The robot's head has a stub ear on each side, and each wants a raised round cover on its end.

The end face is 136 mm from the head's centre and about 78 mm across. The head is split front and back through the middle of the ear. From that seam the end face falls away 3° to the front and 3° to the back. The front shell stays in place; the back shell is pulled off backwards for service, so the cover may hold to the front shell only and must not trap the other.

The front shell is 3 mm ABS with two 2.2 mm pilot holes, 13 mm ahead of the seam, 26 mm above and below the ear's centre. Visitors knock and pull here with up to 30 N. The cover is painted grey. We need 400 a year.

Half of the cover must fit closely and half must stay free, and the back face does both. Ahead of the seam it slopes 3° with the front shell, less 0.1 mm for glue. Behind the seam it stays flat, so that the back shell's falling face can slide out from under it. The glue's 0.1 mm isn't room enough for that: two coats of paint at 0.04 mm leave 0.02 mm of it, and powder printing scatters by 0.2 to 0.3 mm, so the shell can rub or jam. The flat therefore lies 0.5 mm further out, 0.6 mm clear of the shell's edge. Paint and the worst scatter leave 0.6 - 0.08 - 0.3 = 0.22 mm, and the disc is 4.4 mm thick there. The step up to the flat is 1 mm ahead of the seam, since play in the screw holes (0.25 mm) and scatter (0.3 mm) can set the disc that much too far back.

The disc is 74 mm across, a little inside the ear's end, and stands 5 mm proud at the seam. Its 2 mm rounded rim gives hands little to catch, except at the rear. There the back shell has fallen away by 37 x tan 3° = 1.9 mm, and with the 0.6 mm above it the slit of 2.5 mm lets a fingernail in.

Glue alone on half a face could peel when someone pulls the free half, so two 2.9 mm tapping screws go into the shell as well. Their heads sit in 6.2 mm recesses 2.5 mm deep, with about 3 mm of nylon beneath.

I print it in PA12 powder: tough, paintable, and cheaper than a mould at 400 a year.

The model, in FreeCAD:

```python
"""Ear disc. Bonded and screwed to the head's front half; the back half slides in under it.

Drawn in place on the robot's left ear: x runs outward from the head's centre, y backward from the seam,
and z up from the floor, with the ear's centre at z = 1388.
"""

import math
import FreeCAD as App
import Part
from FreeCAD import Vector

SIDES = (1, -1)
OUT = Vector(1, 0, 0)


def bore(at, d, depth=12, proud=6):
    """A hole's room, along x."""
    return Part.makeCylinder(d / 2, depth + proud, at - OUT * depth, OUT)


GLUE = 0.1
EAR_Z = 1388
EAR_X = 136
EAR_ROOT_X = 100
EAR_R = 43
EAR_DRAFT = 3
EAR_GAP, EAR_STEP = 0.6, 1  # the flat's room over the back shell's edge, and how far ahead of the seam it starts
EAR_DISC_D, EAR_DISC_T, EAR_SCREW_Y, EAR_SCREW_RISE, EAR_SCREW_SUNK = 74, 5, -13, 26, 2.5
CLEAR = {3: 3.4, 4: 4.5, 5: 5.5, 6: 6.6, 8: 9}  # ISO 273, medium
EAR_SCREWS = [Vector(EAR_X + EAR_DISC_T - EAR_SCREW_SUNK, EAR_SCREW_Y, EAR_Z + way * EAR_SCREW_RISE) for way in SIDES]

disc = Part.makeCylinder(EAR_DISC_D / 2, EAR_DISC_T + 2, Vector(EAR_X - 2, 0, EAR_Z), OUT)
disc = disc.makeFillet(2, [e for e in disc.Edges if abs(e.CenterOfMass.x - (EAR_X + EAR_DISC_T)) < 0.01])

back, free, slope = EAR_X + GLUE, EAR_X + EAR_GAP, math.tan(math.radians(EAR_DRAFT))
outline = [(back - EAR_R * slope, -EAR_R), (back - EAR_STEP * slope, -EAR_STEP), (free, -EAR_STEP), (free, EAR_R),
           (EAR_ROOT_X, EAR_R), (EAR_ROOT_X, -EAR_R)]
points = [Vector(x, y, EAR_Z - EAR_R) for x, y in outline]
head = Part.Face(Part.makePolygon(points + points[:1])).extrude(Vector(0, 0, 2 * EAR_R))
disc = disc.cut(head)

for at in EAR_SCREWS:
    disc = disc.cut(bore(at, CLEAR[3])).cut(bore(at, 6.2, 0))

result = disc
Part.show(result)
```
